This one closes the end of a cross shaft's bore in a robot's wrist. There's gear oil behind it and coolant spray in front.

Measure from the wrist's machined face inward. First comes a recess 59 mm across and 5 mm deep, then a 28 mm H7 bore. At 18 mm deep the bore holds a ball bearing, 12 × 28 × 8 mm, whose outer ring must not wander outward by more than half a millimetre. The bearing's inner ring is about 17 mm across; it and the shaft's end are level with the outer ring, and they turn. The housing is cast aluminium. The cap may stand up to 2 mm proud of the face. Quantity: 1,200 a year.

The cap has two jobs, to shut in the oil and to stop the bearing, and one turned plug does both. It is 28.06 mm in diameter, a press fit in the H7 bore, and needs no screws. Aluminium expands with the housing.

The plug is 12.8 mm long. Its head seats on the recess's floor, 13 mm from the bearing, so the outer ring can move only 0.2 mm and is never squeezed. The plug's end is hollowed 4 mm deep at 23 mm diameter: only a rim faces the outer ring, and the turning ring and shaft have room.

The head is 58 mm across, with 0.5 mm of play in its recess, and 6 mm high, so it stands 1 mm proud. Its face has a small centre hole. The cap is turned from bar, parted off, faced and powder-coated, with the plug and the seat under the head masked: a coat of 0.06 mm a side would make the plug 28.18 mm, too tight for its bore.

The model, in FreeCAD:

```python
"""Black cap. z = 0 is the head's underside, on the recess's floor, 5 mm in from the wrist's machined face; z points outward."""

import math
import FreeCAD as App
import Part
from FreeCAD import Vector

LEAD = 0.5  # lead-in chamfer
CAP_TIGHT = 0.06
BEARINGS = {"6001": (12, 28, 8)}
CAP_SEAT = -84
BLACK_CAP = (58, 6)
CAP_CENTRE = 3  # depth of its centre hole
NEAR_BEARING = -58


def black_cap_profile():
    r, plug = (BEARINGS["6001"][1] + CAP_TIGHT) / 2, NEAR_BEARING - BEARINGS["6001"][2] - CAP_SEAT - BLACK_CAP[1] + 0.8
    head, top = BLACK_CAP[0] / 2, BLACK_CAP[1]
    return [
        (0, -plug + 4), (11.5, -plug + 4),
        (11.5, -plug + LEAD), (11.5 + LEAD, -plug),
        (r - LEAD, -plug), (r, -plug + LEAD),
        (r, 0),
        (head - LEAD, 0), (head, LEAD),
        (head, top - LEAD), (head - LEAD, top),
        (CAP_CENTRE * math.tan(math.radians(30)), top), (0, top - CAP_CENTRE),
    ]


points = [Vector(r, 0, h) for r, h in black_cap_profile()]
profile = Part.Face(Part.makePolygon(points + points[:1]))
cap = profile.revolve(Vector(0, 0, 0), Vector(0, 0, 1), 360)

result = cap
Part.show(result)
```
